The shell of an 80 mm gate valve for water, bolted into a pipeline. Sizes are from the pipe's axis and the valve's centre: x along the pipe, z up.

- Pipe ends: EN 1092-2 DN80 PN16, 180 mm face to face; 80 mm bore with no pocket in its floor.
- The gate drops in from above. Its rubber faces are 34.2 mm apart on the axis, lean 7° each, wider upwards, and want 10 to 35 per cent squeeze on 6 mm of rubber.
- Two guide shoes, 15 mm wide, reach y = ±54 and, when shut, down to z = −14; their outer bottom corners are chamfered 6 mm at 45°.
- Bonnet joint at z = 111: M10 screws at x ±32, y ±53, reaching 15 mm deep; a 3.5 mm gasket cord, centreline 69 × 124 mm.
- 24 bar test; 9.5 kN on the shut gate; −10 to 120 °C, outdoors.
- Cored faces cannot be machined; cored widths stray by 1 mm.
- 3,000 a year.

The inside cannot be cut, so the seats and guide grooves must work as cast. I use ductile iron, sand cast round one T-shaped core, with 0.25 to 0.40 mm of epoxy.

The seats are 32 mm apart on the axis. Under the coat that squeezes each rubber face by 1.35 to 1.5 mm, or by 0.85 to 2.0 mm if the seats are cast 1 mm out: 14 to 33 per cent of 6 mm.

Each groove is 16.8 mm wide: the 15 mm shoe, 1 mm of casting scatter and two coats of 0.4 mm. Its floor lies at y = 55, and it ends 2 mm below the shut shoe.

The chamber's flanks run at 45° into the round bore, so the floor has no pocket.

The joint face is milled, with a gasket groove 5 × 2.7 mm that squeezes the cord by 23 per cent. About 2.4 mm of land remains between it and the chamber's corners. The screw holes are tapped right through the joint flange.

The model, in FreeCAD:

```python
"""Body."""

import FreeCAD as App
import Part
from FreeCAD import Vector
from math import acos, atan2, cos, hypot, pi, radians, sin, sqrt, tan

CAST_R = 3
EDGE_R = 2
WALL = 6
COAT_MAX = 0.4
BORE, LENGTH = 80, 180
FLANGE_D, FLANGE_T, FLANGE_CHAMFER, HUB_R = 200, 16, 1, 8
BACK_DRAFT = 1.1  # under the 2 degrees that a nut's seat may slope
RAISED_D, RAISED_H = 133, 3
PIPE_PCD, PIPE_HOLE, PIPE_HOLES = 160, 19, 8
JOINT_Z = 111
CHAMBER_TOP, CHAMBER_FOOT = (65, 54, 122, 5), (56, 45, 122, 5)
KNEE_Z, KNEE_R = -11, 4
BELT_R = 54
JOINT_PLAN, JOINT_EDGE = (99, 89, 134, 14), 7
JOINT_T = 17
SCREW_X, SCREW_Y = 32, 53
ROOM_PLAN = (51, 42, 93, 5)
SEAT_T, SEAT_ANGLE, FLARE_R, FLARE_ANGLE = 32, 7, 39.5, 45  # gap between the seats on the axis; floor's flanks
GUIDE_Y, OVERTRAVEL, GUIDE_SCATTER = 55, 2, 1  # the grooves' floor, room under the shut shoes, how far a cored groove's width may stray
GUIDE_PLAY = COAT_MAX + GUIDE_SCATTER / 2  # on each side of a shoe, which slides in the narrowest groove under the thickest coat
GASKET_W = 68
GASKET_END = 58
GASKET_Y = 32.5
GROOVE_W = 5
GROOVE_H = 2.7
EAR_Z = -14
EAR_CHAMFER = 6
SHOE_W = 15
SHOE_Y = 54
SCREW_D = 10


def plan(z, *runs):
    """A closed wire at height z, of segments (two points) and arcs (three points)."""
    edges = []
    for run in runs:
        points = [Vector(x, y, z) for x, y in run]
        curve = Part.Arc(*points) if len(points) == 3 else Part.LineSegment(*points)
        edges.append(curve.toShape())
    return Part.Wire(edges)


def barrel(middle, end, length, corner, z):
    """A plan with flat ends and bowed sides."""
    m, x, y = middle / 2, end / 2, length / 2
    bow = ((m - x) ** 2 + y ** 2) / (2 * (m - x))
    centre = m - bow

    # the corner's centre, its end on the bowed side and its middle
    v = y - corner
    u = centre + sqrt((bow - corner) ** 2 - v ** 2)
    turn = atan2(v, u - centre)
    sx, sy = centre + bow * cos(turn), bow * sin(turn)
    half_turn = (turn + pi / 2) / 2
    cx, cy = u + corner * cos(half_turn), v + corner * sin(half_turn)
    return plan(
        z,
        [(-u, -y), (u, -y)],
        [(u, -y), (cx, -cy), (sx, -sy)],
        [(sx, -sy), (m, 0), (sx, sy)],
        [(sx, sy), (cx, cy), (u, y)],
        [(u, y), (-u, y)],
        [(-u, y), (-cx, cy), (-sx, sy)],
        [(-sx, sy), (-m, 0), (-sx, -sy)],
        [(-sx, -sy), (-cx, -cy), (-u, -y)],
    )


def lozenge(middle, end, reach, z):
    """A plan round a middle circle and two end circles at y = +-reach."""
    turn = acos((middle - end) / 2 / reach)
    x, y = sin(turn) / 2, cos(turn) / 2
    mx, my = middle * x, middle * y
    ex, ey = end * x, reach + end * y
    tip = reach + end / 2
    return plan(
        z,
        [(mx, -my), (middle / 2, 0), (mx, my)],
        [(mx, my), (ex, ey)],
        [(ex, ey), (0, tip), (-ex, ey)],
        [(-ex, ey), (-mx, my)],
        [(-mx, my), (-middle / 2, 0), (-mx, -my)],
        [(-mx, -my), (-ex, -ey)],
        [(-ex, -ey), (0, -tip), (ex, -ey)],
        [(ex, -ey), (mx, -my)],
    )


def both_sides(half):
    """The corners of an outline that is symmetric about its second axis."""
    return half + [(-u, v) for u, v in reversed(half) if u]


def polygon_face(points):
    return Part.Face(Part.makePolygon(points + points[:1]))


def bar(half, reach):
    """A bar along the pipe, from x = -reach to reach."""
    points = [Vector(-reach, y, z) for y, z in both_sides(half)]
    return polygon_face(points).extrude(Vector(2 * reach, 0, 0))


def bellied_bar(half, bottom, reach):
    """A bar along the pipe whose underside is an arc that is lowest at bottom."""
    points = [Vector(-reach, y, z) for y, z in both_sides(half)]
    belly = Part.Arc(points[-1], Vector(-reach, 0, bottom), points[0]).toShape()
    wire = Part.Wire([belly] + Part.makePolygon(points).Edges)
    return Part.Face(wire).extrude(Vector(2 * reach, 0, 0))


def edges_within(shape, box):
    return [e for e in shape.Edges if box.isInside(e.BoundBox)]


def seat_taper(grow):
    """All that lies between the two seat planes, each moved out by grow."""
    half = [(SEAT_T / 2 + grow + z * tan(radians(SEAT_ANGLE)), z) for z in (-BORE * 0.75, LENGTH)]
    points = [Vector(x, BORE, z) for x, z in both_sides(half)]
    return polygon_face(points).extrude(Vector(0, -2 * BORE, 0))


def flare(grow, top):
    """The chamber seen along the pipe: its flanks rise out of the bore's smooth floor."""
    r, a, side = FLARE_R + grow, radians(FLARE_ANGLE), ROOM_PLAN[2] / 2 + WALL
    half = [(r * sin(a), -r * cos(a)), (side, (side * sin(a) - r) / cos(a)), (side, top)]
    return bar(half, BORE)


def body_form():
    """The body's outside, solid."""
    front, back, face = CHAMBER_TOP[2] / 2, LENGTH / 2 - RAISED_H - FLANGE_T, LENGTH / 2 - RAISED_H
    tube, rim = BORE / 2 + WALL, FLANGE_D / 2
    touch = atan2(KNEE_Z, front) - acos(BELT_R / hypot(front, KNEE_Z))
    belt = (BELT_R * cos(touch), BELT_R * sin(touch))
    wide = (2 * front - belt[0], 2 * KNEE_Z - belt[1])

    chamber_side = bellied_bar([belt, wide, (wide[0], JOINT_Z)], -BELT_R, face)
    chamber = Part.makeLoft(
        [barrel(*CHAMBER_FOOT, -BELT_R - WALL), barrel(*CHAMBER_TOP, JOINT_Z - WALL)], True
    ).common(chamber_side)
    chamber = chamber.makeFillet(KNEE_R, [e for e in chamber.Edges if e.BoundBox.ZMax < 0])

    edge, ledge, under = JOINT_PLAN[2] / 2 + 1, front + CAST_R + 1, JOINT_Z - JOINT_T
    joint_side = bellied_bar(
        [(ledge, under), (edge, JOINT_Z - JOINT_EDGE), (edge, JOINT_Z)], under - CAST_R, face
    )
    joint = (
        Part.Face(barrel(*JOINT_PLAN, JOINT_Z))
        .extrude(Vector(0, 0, -2 * JOINT_T))
        .common(joint_side)
    )

    # one flange with its sloping back, then its hub
    behind = Part.makeBox(
        LENGTH, 5 * rim, 5 * rim, Vector(back, -1.5 * rim, -2.5 * rim)
    ).rotated(Vector(back, rim, 0), Vector(0, 0, 1), -BACK_DRAFT)
    section = [
        (0, 0), (LENGTH / 2, 0), (LENGTH / 2, RAISED_D / 2), (face, RAISED_D / 2),
        (face, rim - FLANGE_CHAMFER), (face - FLANGE_CHAMFER, rim), (0, rim),
    ]
    flange = (
        polygon_face([Vector(x, -r, 0) for x, r in section])
        .revolve(Vector(0, 0, 0), Vector(1, 0, 0), 360)
        .common(behind)
    )
    back_face = min(flange.Faces, key=lambda f: f.CenterOfMass.x)
    flange = flange.makeFillet(EDGE_R, back_face.Edges)
    pipe = Part.makeCylinder(tube, face, Vector(0, 0, 0), Vector(1, 0, 0))
    hub_edge = App.BoundBox(back - 5, -tube - 1, -tube - 1, back, tube + 1, tube + 1)
    flange = flange.fuse(pipe)
    flange = flange.makeFillet(HUB_R, edges_within(flange, hub_edge))

    # the half whose back slopes the right way serves all four quarters
    hub_end = back - HUB_R - WALL
    flange = flange.common(Part.makeBox(LENGTH, LENGTH, 2 * LENGTH, Vector(hub_end, 0, -LENGTH)))
    flange = flange.fuse(flange.mirror(Vector(0, 0, 0), Vector(0, 1, 0)))
    flanges = [flange, flange.mirror(Vector(0, 0, 0), Vector(1, 0, 0))]

    # where the pipe enters the chamber
    form = Part.makeCylinder(tube, 2 * hub_end, Vector(-hub_end, 0, 0), Vector(1, 0, 0)).fuse(chamber)
    entry = [
        e for e in form.Edges
        if abs(e.CenterOfMass.x) < CHAMBER_TOP[0] / 2
        and hypot(e.Vertexes[0].Y, e.Vertexes[0].Z) < tube + 1
    ]
    form = form.makeFillet(CAST_R, entry)

    # where the chamber meets the joint's underside
    neck = App.BoundBox(
        -CHAMBER_TOP[0] / 2 - 1, -front - 1, under - CAST_R - 1,
        CHAMBER_TOP[0] / 2 + 1, front + 1, under + 1,
    )
    form = form.fuse(joint)
    form = form.makeFillet(CAST_R, edges_within(form, neck))
    return form.multiFuse(flanges)


def waterway(past):
    """The bore, the wedge's chamber and its guide grooves, running out of each mouth by past."""
    foot, corner = EAR_Z - OVERTRAVEL, EAR_CHAMFER + GUIDE_Y - SHOE_Y
    half_width = SHOE_W / 2 + GUIDE_PLAY
    guides = bar(
        [(GUIDE_Y - corner, foot), (GUIDE_Y, foot + corner), (GUIDE_Y, JOINT_Z + past)], half_width
    )
    guides = guides.makeFillet(EDGE_R, [e for e in guides.Edges if e.CenterOfMass.z < JOINT_Z])
    bore = Part.makeCylinder(
        BORE / 2, LENGTH + 2 * past, Vector(-LENGTH / 2 - past, 0, 0), Vector(1, 0, 0)
    )
    return (
        Part.Face(barrel(*ROOM_PLAN, JOINT_Z + past))
        .extrude(Vector(0, 0, -JOINT_Z - past - BORE / 2))
        .common(flare(0, LENGTH))
        .common(seat_taper(0))
        .fuse(guides)
        .fuse(bore)
    )


def gasket_plan(wider):
    return lozenge(GASKET_W + wider, GASKET_END + wider, GASKET_Y, JOINT_Z)


body = body_form().cut(waterway(1))

for side in (1, -1):
    for i in range(PIPE_HOLES):
        angle = radians((180 + 360 * i) / PIPE_HOLES)
        start = Vector(side * LENGTH / 2, PIPE_PCD / 2 * cos(angle), PIPE_PCD / 2 * sin(angle))
        body = body.cut(
            Part.makeCylinder(PIPE_HOLE / 2, RAISED_H + FLANGE_T + WALL, start, Vector(-side, 0, 0))
        )

for x in (-SCREW_X, SCREW_X):
    for y in (-SCREW_Y, SCREW_Y):
        body = body.cut(
            Part.makeCylinder(SCREW_D / 2, JOINT_T + WALL, Vector(x, y, JOINT_Z), Vector(0, 0, -1))
        )

down = Vector(0, 0, -GROOVE_H)
groove = (
    Part.Face(gasket_plan(GROOVE_W)).extrude(down)
    .cut(Part.Face(gasket_plan(-GROOVE_W)).extrude(down))
)
body = body.cut(groove)

result = body
Part.show(result)
```
